This plate is the structural part of the door that shuts a laser printer's argon chamber.

- Datum: middle of the doorway (700 x 520 mm), in the wall's face; x right, y inward, z up.
- Sponge gasket, 10 mm wide and 8 high, centred 13 mm outside the doorway's edge, squeezed to 5.5 mm. It pushes back with 25 kPa at a quarter's squeeze.
- Two hinge leaves on the outer face, at y -28, z ±180; M8 screws at x -404 and -376.
- Latch lever on an M8 shoulder screw at x 383, z 35; its steel cam slides on the outer face. An 8 mm stop pin stands at x 369, z 80.
- Lock striker, 72 x 22 x 13 mm, on the right edge: seat at x 412, z -215, two M4 screws 54 mm apart.
- Sheet cover, 846 x 566 mm inside, with M4 screws above and below at x 0 and ±300, y -16.
- Up to 50 mbar inside. No laser light may escape.
- Swung by hand, hoisted for fitting; 40 a year.

Stiffness comes first, as the gasket seals only while it stays squeezed. At 50 mbar the gas pushes with 5 kPa x 0.715 x 0.535 m = 1.9 kN. The sponge, at some 31 kPa over 2.48 m x 10 mm, adds 0.8 kN, so W is 2.7 kN. Between hinges and latch, 773 mm apart, a plate 25 mm thick bows by 5 W L³ / (384 E I) = about 0.3 mm, against 2.5 mm of squeeze.

In 6061 aluminium the 845 x 566 mm plate weighs 32 kg; steel would put 94 kg on the hinges. It is milled from plate and hard anodised, because the latch's cam slides on it.

The gasket lies in a groove 11 mm wide and 2.5 mm deep, which keeps it in line and leaves 3 mm between plate and wall. The plate has no window, so no light passes through it. Round it, only the sponge shuts the 3 mm gap, so the sponge must be of a grade that is opaque at the lasers' 1070 nm.

All threads are blind. Those for hinges and lever are 18 mm deep and lie outside the groove, so they can't leak. A notch in the right edge takes the striker. Two M10 threads in the top edge hold eye bolts. The cover hides them, so the door is hoisted with its cover off.

The model, in OpenSCAD:

```openscad
// Door plate.

$fn = 192;
eps = 0.01;

SHEET = 2;
COVER_W = 850;
COVER_H = 570;
DOOR_T = 25;
DOOR_SEAL = 3;
LEVER_AT = [383, 35];
DOOR_AXIS = [-440, -25];
DOOR_HINGE_Z = 180;
SWITCH_Z = -215;
DOORWAY = [700, 520];  // width, height
GASKET_OUT = 13;
DOOR_GASKET = [10, 8];  // soft silicone sponge, squeezed by 31%
DOOR_GROOVE_D = 2.5;
PITCH = [[4, 0.7], [8, 1.25]];
PIN_SEAT = 7.98;  // reamed under size, so that m6 pins stay in

DOOR_FACE = -DOOR_SEAL - DOOR_T;
GASKET_BED = -DOOR_SEAL - DOOR_GROOVE_D;
DOOR_MID = DOOR_FACE + DOOR_T / 2;
PLATE_TOP = COVER_H / 2 - SHEET;
CAM_W = 20;
LEVER_STOP_L = 24;
TARGET = [22, 72, 13];

module rounded(size, r) {
    offset(r = r) square([size[0] - 2 * r, size[1] - 2 * r], center = true);
}

// Extrudes an x-z profile over a span of y.
module along_y(span) {
    translate([0, span[1], 0]) rotate([90, 0, 0])
        linear_extrude(span[1] - span[0]) children();
}

// A hole that goes down from the origin.
module bore(d, depth) {
    translate([0, 0, -depth]) cylinder(d = d, h = depth + eps);
}

// A tapped hole below the parts that the screw clamps.
module tapped(d, length, grip) {
    bore(d, length + ceil(3.5 * lookup(d, PITCH)) - grip);
}

// Places a tool on the outer face, z out of the door.
module on_face(x, z) {
    translate([x, DOOR_FACE, z]) rotate([90, 0, 0]) children();
}

module gasket_track(width) {
    side = [DOORWAY[0] + 2 * GASKET_OUT, DOORWAY[1] + 2 * GASKET_OUT];
    difference() {
        rounded([side[0] + width, side[1] + width], 25 + GASKET_OUT + width / 2);
        rounded([side[0] - width, side[1] - width], 25 + GASKET_OUT - width / 2);
    }
}

difference() {
    along_y([DOOR_FACE, -DOOR_SEAL])
        rounded([COVER_W - 2 * SHEET - 1, COVER_H - 2 * SHEET], 3);

    along_y([GASKET_BED, -DOOR_SEAL + eps])
        gasket_track(DOOR_GASKET[0] + 1);

    // Lever and its stop pin
    on_face(LEVER_AT[0], LEVER_AT[1]) bore(8, 18);
    on_face(LEVER_AT[0] - CAM_W / 2 - 4, LEVER_AT[1] + 45)
        bore(PIN_SEAT, LEVER_STOP_L / 2 + 6);

    // Notch for the lock striker
    along_y([DOOR_FACE - eps, 0])
        translate([COVER_W / 2, SWITCH_Z])
            rounded([2 * TARGET[2], TARGET[1] + 14], 6);

    // M10 for eye bolts
    for (s = [-1, 1])
        translate([s * 150, DOOR_MID, PLATE_TOP]) bore(10, 26 - SHEET);

    // Hinge leaf screws
    for (s = [-1, 1], x = [36, 64])
        on_face(DOOR_AXIS[0] + x, s * DOOR_HINGE_Z) tapped(8, 20, 7);

    // Cover screws
    for (side = [0, 1], k = [-1, 0, 1])
        mirror([0, 0, side])
            translate([k * 300, -16, PLATE_TOP]) tapped(4, 10, SHEET);

    // Striker screws
    for (s = [-1, 1])
        translate([COVER_W / 2 - TARGET[2], DOOR_MID, SWITCH_Z + s * 27])
            rotate([0, 90, 0]) tapped(4, 16, 8);
}
```
